- Datum: the terminal screw's axis, and the underside of a fixed contact bar at z = 0. The wire comes from +y.
- This part presses a wire of 0.5 to 2.5 mm² up against the bar when an M3 screw, standing on the bar, is turned. The pull is 1,000 N.
- The bar is 3.7 mm wide and 1 mm thick, with its tip at y 3.5.
- The screw's thread runs from z 2.5 to 6.5; its head starts at z 7.
- The plastic cell is 6 x 6 mm. A seat at z -4.2 stops the opened clamp.
- The wire mouth is 3.6 mm wide, from z -3.1 to 0. Its two posts begin at y 1.8, are 5.7 mm wide overall and reach z 0. A slot 2.9 mm wide, from y 0.6 to 2.9, runs between them down to z -7.0.
- No wire may slip in underneath the clamp when it is raised.
- Needed: 1,600,000 a year.

A closed frame keeps the 1,000 N out of the plastic. Folding it from 0.9 mm DC01 strip in a progressive die suits 1.6 million a year.

- The strip's ends lap at the top and are tapped together. That gives 1.8 mm of M3 thread, and the screw pins the lap.
- Outside it is 5.8 x 5.4 mm, so the cell guides it and stops it turning. It is 7.3 mm high and travels 3.2 mm, until the floor is 0.1 mm from the bar.
- Notches 1.1 x 4.5 mm in the walls clear the mouth's posts. A relief beside the tail leaves the walls 3.35 mm long at the foot, where they carry 1,000/(2 x 0.9 x 3.35) = 166 MPa.
- The floor bends harder than the soft strip would bear, so the part is case hardened, then zinc plated. Its strength at 1,000 N is to be tested.
- A tail, 2.5 mm wide, hangs 2.6 mm below the floor. With the clamp shut it ends at z -3.6, below the mouth's sill, and leaves only 0.55 mm a side.

The model, in OpenSCAD:

```openscad
// Clamp cage. A folded frame whose two ends lap and are tapped together
// Origin: the screw's axis, and the underside of the floor. From the bar's underside
// that is z -4.2 with the clamp open and z -1.0 with it shut. The wire comes from +y.

$fn = 96;

PLAY = 0.2;
BAR_Z = 14.5;
GUARD_FROM = 1.8;
MOUTH_W = 3.6;
LEDGE_W = 0.35;
STRIP_T = 1;
CAGE_W = 5.8;
CAGE_L = 5.4;
CAGE_T = 0.9;
CAGE_R = 0.45;
LAP_GAP = 0.1;
LAP_END = 1.8;
TAIL_L = 2.6;
TAIL_R = 0.7;
CAGE_STROKE = 3.2;
CLAMP_GAP = 0.1;
TAIL_LEAD = 0.4;
THREAD = 3;
BAR_TOP_Z = BAR_Z + STRIP_T;
CAGE_Z = BAR_Z - CLAMP_GAP - CAGE_T;
CAGE_SEAT_Z = CAGE_Z - CAGE_STROKE;
ROOF_T = 2 * CAGE_T + LAP_GAP;
CAGE_H = BAR_TOP_Z + PLAY + ROOF_T - CAGE_SEAT_Z;
TAIL_SLOT = MOUTH_W - 2 * LEDGE_W;
TAIL_W = TAIL_SLOT - 2 * PLAY;
TAIL_RELIEF = TAIL_R + 1.5 * CAGE_T;
CAGE_NOTCH_L = CAGE_L / 2 - GUARD_FROM + PLAY;
CAGE_NOTCH_H = BAR_Z - CAGE_SEAT_Z + 1.5 * PLAY;

side = (CAGE_W - CAGE_T) / 2;
low = CAGE_T / 2;
high = CAGE_H - CAGE_T / 2;
lap = high - CAGE_T - LAP_GAP;
front = (CAGE_L - CAGE_T) / 2;
eps = 0.01;

function unit(v) = v / norm(v);
function left(v) = [-v.y, v.x];

// Arc round the square corner p between a and b, shifted d to the left of the path
function bend(a, p, b, r, d) =
    let (u = unit(p - a), v = unit(b - p), c = p + r * (v - u),
         q = r - d * sign(cross(u, v)), n = $fn / 4)
    [for (k = [0 : n]) c + q * (u * sin(90 * k / n) - v * cos(90 * k / n))];

// One skin of a folded strip, d to the left of its centre line
function skin(pts, r, d) =
    let (n = len(pts))
    concat(
        [pts[0] + d * left(unit(pts[1] - pts[0]))],
        [for (i = [1 : n - 2]) each bend(pts[i - 1], pts[i], pts[i + 1], r, d)],
        [pts[n - 1] + d * left(unit(pts[n - 1] - pts[n - 2]))]
    );

// Folded strip of thickness t, with centre line pts and bend radius r
module strip(pts, r, t) {
    back = skin(pts, r, -t / 2);
    polygon(concat(
        skin(pts, r, t / 2),
        [for (i = [len(back) - 1 : -1 : 0]) back[i]]
    ));
}

// Cut of length l and height h at the front of the frame, across its full width
module front_cut(l, h) {
    translate([-CAGE_W / 2 - eps, CAGE_L / 2 - l, -eps])
        cube([CAGE_W + 2 * eps, l + eps, h + eps]);
}

module frame() {
    difference() {
        rotate([90, 0, 0])
            linear_extrude(CAGE_L, center = true)
                strip([[-LAP_END, lap], [side, lap], [side, low],
                       [-side, low], [-side, high], [CAGE_W / 2, high]],
                      CAGE_R + CAGE_T / 2, CAGE_T);
        // Notches in the walls clear the wire mouth's two posts
        front_cut(CAGE_NOTCH_L, CAGE_NOTCH_H);
        front_cut(TAIL_RELIEF, CAGE_R + CAGE_T);
    }
}

// The tail shuts the wire entry behind the rising floor
module tail() {
    difference() {
        rotate([90, 0, 90])
            linear_extrude(TAIL_W, center = true)
                strip([[0, low], [front, low], [front, -TAIL_L]],
                      TAIL_R + CAGE_T / 2, CAGE_T);
        // Lead-in chamfers at the tip
        for (x = [-TAIL_W / 2, TAIL_W / 2])
            translate([x, front, -TAIL_L])
                rotate([0, 45, 0])
                    cube([TAIL_LEAD * sqrt(2), CAGE_T + 2 * eps, TAIL_LEAD * sqrt(2)], center = true);
    }
}

difference() {
    union() {
        frame();
        tail();
    }
    translate([0, 0, CAGE_H - ROOF_T - eps])
        cylinder(h = ROOF_T + 2 * eps, r = THREAD / 2);
}
```
